High-pressure water, 2800 bar and 38 L/min, enters a rotary swivel through this fitting, which also houses the swivel's pressure seal. 60 a year.

Datum: the swivel body's top face, up positive. The body has an M24 x 1.5 thread from 0 to -10, a 24.5 mm relief from there to -14, and below -14 a 20 mm bore, true to the bearings, that must centre your part. Its leak chamber has drains at -26.5; keep above -25. A turning stem, 4.97 mm across, comes up to -6. The seal round it is 5 x 8 x 6 mm and lies from -11 to -5. A bronze seat screws in below it, with an M14 x 1.5 thread from -17 down and a shoulder that stops at -14; its 7.98 mm nose reaches on up to -11, under the seal.

On top comes a hose with a 9/16 inch, 60 degree coned end and a 1 1/8-12 UNF gland. Any leak at that cone must escape harmlessly. Water thrust on the body is 5.4 kN.

The seal must run true to the stem, and a thread can't promise that. So a ground pilot of 19.98 mm below the M24 thread centres the part in the 20 mm bore, and it is ground in one chucking with the 8 mm seal bore.

Round that bore the wall reaches the M24 thread's root at 22.2 mm. At 280 MPa the bore sees a hoop tension of 280 x 8.7 / 6.7 = 364 MPa, pulsing with the pump. The water also presses on it with 280 MPa, so that 364 + 280 = 644 MPa counts against the steel's yield strength. Hence 420 stainless, hardened after cutting. Above the seal the passage narrows to 4 mm, which gives the seal a roof and thickens the wall.

The port has a 60 degree cone, 9.5 mm wide at its mouth, under the gland's thread. A 2 mm weep hole between cone and thread lets a leak out through a flat before it can load the thread. A 36 mm hexagon takes the spanner against the gland's torque.

It is turned and threaded from both ends, then the hexagon is milled and the weep hole drilled.

CAD program (FreeCAD, mm):

```python
"""Inlet. Its ground pilot is centred by a bore that is cut with the bearings' seat.

The swivel body's top face, the brief's zero, lies at z = 230 here; up is +z.
"""

import math

import FreeCAD as App
import Part
from FreeCAD import Vector

UP = Vector(0, 0, 1)
RIGHT = Vector(0, 1, 0)
SWIVEL_TOP = 230
INLET_NOSE = 206
INLET_PILOT_D = 20
PILOT_TOP = 216
SEAL_D = 8
STEM_TOP = 224
WATER_D = 3
INLET_AF = 36
INLET_HEX_TOP = 248
INLET_TOP = 261
INLET_THREAD = 24
GLAND_THREAD = 28.575
WEEP_D = 2
PORT_THREAD = 14
SEAT_NECK = PILOT_TOP - 3
INLET_PORT_Z = INLET_TOP - 18
INLET = [(PORT_THREAD, INLET_NOSE), (INLET_PILOT_D - 0.02, INLET_NOSE, 0.6), (INLET_PILOT_D - 0.02, PILOT_TOP + 1), (INLET_THREAD, PILOT_TOP + 1, 1), (INLET_THREAD, SWIVEL_TOP - 3), (21.8, SWIVEL_TOP - 3), (21.8, SWIVEL_TOP), (41, SWIVEL_TOP, 1), (41, INLET_HEX_TOP, 2), (INLET_AF - 0.2, INLET_HEX_TOP), (INLET_AF - 0.2, INLET_TOP, 2),
         (GLAND_THREAD, INLET_TOP), (GLAND_THREAD, INLET_PORT_Z + 4), (GLAND_THREAD + 0.4, INLET_PORT_Z + 4), (GLAND_THREAD + 0.4, INLET_PORT_Z), (9.5, INLET_PORT_Z), (WATER_D + 1, INLET_PORT_Z - 4.8), (WATER_D + 1, STEM_TOP + 1),
         (SEAL_D, STEM_TOP + 1), (SEAL_D, PILOT_TOP, 0.4), (PORT_THREAD + 0.4, PILOT_TOP), (PORT_THREAD + 0.4, SEAT_NECK), (PORT_THREAD, SEAT_NECK)]


def corners(outline):
    """The corners of a turned outline, with its chamfers, on the -y side of the axis."""
    points, out = [Vector(0, -p[0] / 2, p[1]) for p in outline], []
    for k, (p, row) in enumerate(zip(points, outline)):
        if len(row) > 2:
            for q in (points[k - 1], points[(k + 1) % len(points)]):
                out.append(p + (q - p).normalize() * row[2])
        else:
            out.append(p)
    return out


def prism(points, way):
    return Part.Face(Part.makePolygon(points + points[:1])).extrude(way)


def turned(outline):
    points = corners(outline)
    return Part.Face(Part.makePolygon(points + points[:1])).revolve(Vector(0, 0, 0), UP, 360)


def drill(shape, places, way, d, depth):
    """Holes from these places on a face that looks this way."""
    for p in places:
        shape = shape.cut(Part.makeCylinder(d / 2, depth, p, way * -1))
    return shape


inlet = turned(INLET)

hex_height = INLET_HEX_TOP - SWIVEL_TOP
hex_radius = INLET_AF / 2 / math.cos(math.radians(30))
hexagon = [Vector(hex_radius * math.cos(math.radians(60 * k)), hex_radius * math.sin(math.radians(60 * k)), SWIVEL_TOP) for k in range(6)]
around = Part.makeCylinder(INLET_AF, hex_height, Vector(0, 0, SWIVEL_TOP))
inlet = inlet.cut(around.cut(prism(hexagon, UP * hex_height)))

inlet = drill(inlet, [Vector(0, INLET_AF / 2, INLET_PORT_Z + WEEP_D)], RIGHT, WEEP_D, INLET_AF / 2)

result = inlet.removeSplitter()
Part.show(result)
```
